Four upright guides let a mower's deck, with the engine on it, slide 140 mm up and down in bushes of 20 mm bore on the frame. Each stands in a socket on the deck, 20 mm in bore and 32 mm deep, with an M10 bolt coming up through the socket's floor; at its top it carries a stop collar with an M8 bolt, which must land on its seat if the deck drops 2 mm below its lowest working place; at that lowest place the seat is 391 mm above the socket's floor. On a 55 degree bank each guide takes about 340 N sideways, 150 mm above the socket's mouth. It works among dust and wet clippings; 1,200 a year.

The stop sets the length: 391 mm to the seat plus the 2 mm of overrun is 393 mm. The diameter is 19.95 mm, to slide in the 20 mm bushes. The side load makes 340 N x 150 mm = 51 N m, and on a section modulus of 780 mm³ that is 65 MPa, so strength isn't the difficulty. Wear is.

I therefore use hardened shafting, ground and hard-chromed, so that grit doesn't score the surface and wet clippings don't rust it. Only the skin of such a bar is hard. Both ends can be tapped in the soft core: M10, 24 mm deep, below, and M8, 16 mm deep, on top. With the threads inside, the outside stays plain from end to end, and the post can be dropped in from above through all its bushes. A 1 mm chamfer on each end leads it in.

The part in CadQuery (millimetres):

```python
"""Post."""

import cadquery as cq

THICK = 8
TUBE = 40
PITCH = {3: 0.5, 4: 0.7, 5: 0.8, 6: 1, 8: 1.25, 10: 1.5, 12: 1.75, 16: 2}
TAP_DRILL = {5: 4.2, 6: 5, 8: 6.8, 10: 8.5, 12: 10.2, 16: 14}
POINT = 0.3  # length of a 118 degree drill point, per mm of diameter
LIFT = (-87, 53)  # cutting height 25 to 165, between the actuators' end switches
OVERRUN = 2  # the posts' collars catch the deck this much lower
POST_D = 19.95
POST_THREADS = (24, 16)
BUSH_L = 25
LIFT_BEAM_Z = 458
LIFT_BEAM_TOP = LIFT_BEAM_Z + TUBE / 2
SLEEVE_L = 43
DECK_TOP = 180
SOCKET_DEPTH = 32


def pilot_depth(d, depth):
    return depth + 4 * PITCH[d]


def tapped(d, depth, face, way):
    """Corners of a blind tapped hole on the axis, from its mouth at z = face to the drill's point."""
    r, end = TAP_DRILL[d] / 2, pilot_depth(d, depth)
    return [(a, face + way * b) for a, b in ((d / 2, 0), (d / 2, depth), (r, depth), (r, end), (0, end + POINT * 2 * r))]


SLEEVE_SEAT = BUSH_L - SLEEVE_L  # where the post's stop collar lands if an actuator's pin is out
POST_LOW = DECK_TOP + THICK - SOCKET_DEPTH
POST_L = LIFT_BEAM_TOP + SLEEVE_SEAT - LIFT[0] + OVERRUN - POST_LOW

r = POST_D / 2
post = (
    cq.Workplane("XZ")
    .polyline([
        (r - 1, 0),
        (r, 1),
        (r, POST_L - 1),
        (r - 1, POST_L),
        *tapped(8, POST_THREADS[1], POST_L, -1),
        *tapped(10, POST_THREADS[0], 0, 1)[::-1],
    ])
    .close()
    .revolve(360, (0, 0, 0), (0, 1, 0))
)

result = post
```
